- Holds a small gearmotor flat on a robot's 3 mm deck. The motor must also stay in it while the two are carried to the deck.
- Datum: deck top under the middle of the gearbox's outer face; x across, y inboard, z up; mm.
- Gearbox: 12 wide, 10 high, y 0 to 9, open between end plates 0.8 thick.
- Motor can: y 9 to 23, 12 wide with round sides, flat top and bottom 10 apart.
- Deck: solid from y = 6. It has 2.4 holes at (±10.5, 12) for screws and at (±10.5, 18.5) for location.
- Screws: 2.18 thread, from below, tips at z = 4.9. Nuts: 4.76 across flats, 1.6 high.
- Wheel: outboard of y = 2.9, stay within radius 10.8 of the shaft axis (z = 5). The tyre reaches in to y = 5.
- Loads: 0.16 N·m about the shaft; 2 N up at the wheel, 4.5 outboard of the face.
- Indoors; 2 a year.

For two pieces with snaps and pockets, I print in PA12 powder. The bracket stands on its end, so that roof and side walls bend along their layers.

It is a saddle 21.5 mm long with 1.3 mm walls, over a channel 12.4 mm wide and 10.2 mm high. Its upper corners stay about 9.4 mm from the shaft axis, inside the wheel's 10.8 mm.

Each direction has its own feature:

- **Along the shaft:** two tapered roof ribs catch behind the gearbox's end plates, with about 0.15 mm of play at each.
- **Down:** two roof beads in line with the screws stand 0.2 mm into the can's space, and press it on the deck with an estimated 45 N.
- **Sideways:** four guides centre the can. Their barbs reach under its round sides and keep it in before assembly.

Two 2.2 mm pegs set the bracket square. The screws are 21 mm apart, so stall adds 0.16 / 0.021 = 7.6 N to one of them. Ribbed pockets hold the nuts while the screws are driven from below.

The model, in CadQuery:

```python
"""Motor bracket."""

import math

import cadquery as cq

PRINTED_HOLE = 2.6
HEX_AF, NUT_H = 4.76, 1.6
BOSS_IN = 3.6
WHEEL_Y = 44.5
MOTOR_W, MOTOR_H = 12, 10
GEARBOX_L = 9
GEAR_PLATE = 0.8
MOTOR_Y = WHEEL_Y - BOSS_IN - 0.9
BRACKET_WALL, BRACKET_L, BRACKET_PLAY = 1.3, 21.5, 0.2
CHANNEL_W, CHANNEL_H = MOTOR_W + 2 * BRACKET_PLAY, MOTOR_H + BRACKET_PLAY
EAR_X, EAR_Y, EAR_R = 10.5, 28, 4.2
EAR_FLOOR, NUT_PLAY, NUT_GRIP, NUT_RIB_R, NUT_LEAD = 2.4, 0.15, 0.1, 0.5, 0.5
EAR_H = EAR_FLOOR + NUT_H + NUT_LEAD
FLANGE_T, FLANGE_R = 1.5, 2.5
PEG_Y, PEG_D, PEG_L = 21.5, 2.2, 2.5
RIB_W, RIB_T, RIB_H = 5, 1.2, 0.7
CLAMP_X, CLAMP_W, CLAMP_L, CLAMP_SQUEEZE = 2.5, 1.6, 5, 0.2  # the roof springs by this much when the ears are down, and presses with about 45 N
GUIDE_YS, GUIDE_W, GUIDE_GRIP = (10.5, 20), 1.2, 0.05
BARB, BARB_Z = 0.3, 3


def ceiling_bead(width, length, height, taper):
    inset = 2 * height * math.tan(math.radians(taper))
    return (
        cq.Workplane("XY", origin=(0, 0, CHANNEL_H - height))
        .rect(width - inset, length - inset)
        .workplane(offset=height)
        .rect(width, length)
        .loft(ruled=True)
    )


half = CHANNEL_W / 2
ear_y, peg_y = MOTOR_Y - EAR_Y, MOTOR_Y - PEG_Y
ears, pocket = [(-EAR_X, ear_y), (EAR_X, ear_y)], HEX_AF / 2 + NUT_PLAY

saddle = (
    cq.Workplane("XY")
    .box(CHANNEL_W + 2 * BRACKET_WALL, BRACKET_L, CHANNEL_H + BRACKET_WALL, centered=(True, False, False))
    .edges("|Y and >Z")
    .fillet(BRACKET_WALL)
)
ear_slot = cq.Workplane("XY", origin=(0, ear_y, 0)).slot2D(2 * EAR_X + 2 * EAR_R, 2 * EAR_R).extrude(EAR_H)
flange = (
    cq.Workplane("XY", origin=(0, (ear_y + peg_y) / 2, 0))
    .box(2 * (EAR_X + FLANGE_R), peg_y - ear_y + 2 * FLANGE_R, FLANGE_T, centered=(True, True, False))
    .edges("|Z")
    .fillet(FLANGE_R)
)
channel = (
    cq.Workplane("XY")
    .box(CHANNEL_W, BRACKET_L, CHANNEL_H, centered=(True, False, False))
    .edges("|Y and >Z")
    .fillet(BRACKET_WALL / 2)
)
bracket = saddle.union(ear_slot).union(flange).cut(channel)

# Two ribs catch behind the gearbox's outer plates and locate the motor along its axis
inset = GEAR_PLATE + BRACKET_PLAY / 2 + RIB_T / 2
rib = ceiling_bead(RIB_W, RIB_T, RIB_H, 15)
for y in (inset, GEARBOX_L - inset):
    bracket = bracket.union(rib.translate((0, y, 0)))

# Two beads in line with the screws press the can on the deck
clamp = ceiling_bead(CLAMP_W, CLAMP_L, BRACKET_PLAY + CLAMP_SQUEEZE, 45)
for x in (-CLAMP_X, CLAMP_X):
    bracket = bracket.union(clamp.translate((x, ear_y, 0)))

# Four guides centre the can; their barbs snap under its round sides and keep it in until the bracket is screwed down
crest = MOTOR_W / 2 - GUIDE_GRIP
for y in GUIDE_YS:
    guide = (
        cq.Workplane("XZ", origin=(0, y, 0))
        .polyline([(half, 1), (half, CHANNEL_H), (crest, CHANNEL_H), (crest, BARB_Z + 1.2), (MOTOR_W / 2 - BARB, BARB_Z)])
        .close()
        .extrude(GUIDE_W / 2, both=True)
    )
    bracket = bracket.union(guide).union(guide.mirror("YZ"))

# Two pegs set it square on the deck
peg = (
    cq.Workplane("XY", origin=(0, 0, -PEG_L))
    .circle(PEG_D / 2)
    .extrude(PEG_L)
    .faces("<Z")
    .edges()
    .chamfer(0.4)
)
for x in (-EAR_X, EAR_X):
    bracket = bracket.union(peg.translate((x, peg_y, 0)))

# Pockets with a lead-in; three ribs in each hold the nut against the screw's tip
lead = (
    cq.Workplane("XY", origin=(0, 0, NUT_H))
    .polygon(6, 2 * pocket, circumscribed=True)
    .workplane(offset=NUT_LEAD)
    .polygon(6, 2 * (pocket + NUT_LEAD * math.tan(math.radians(30))), circumscribed=True)
    .loft(ruled=True)
)
nut = cq.Workplane("XY").polygon(6, 2 * pocket, circumscribed=True).extrude(NUT_H).union(lead)
nut_ribs = (
    cq.Workplane("XY")
    .polarArray(HEX_AF / 2 - NUT_GRIP + NUT_RIB_R, 0, 360, 3)
    .circle(NUT_RIB_R)
    .extrude(NUT_H)
)
for x, y in ears:
    bracket = bracket.cut(nut.translate((x, y, EAR_FLOOR))).union(nut_ribs.translate((x, y, EAR_FLOOR)))
bracket = bracket.cut(cq.Workplane("XY").pushPoints(ears).circle(PRINTED_HOLE / 2).extrude(EAR_H))

result = bracket
```
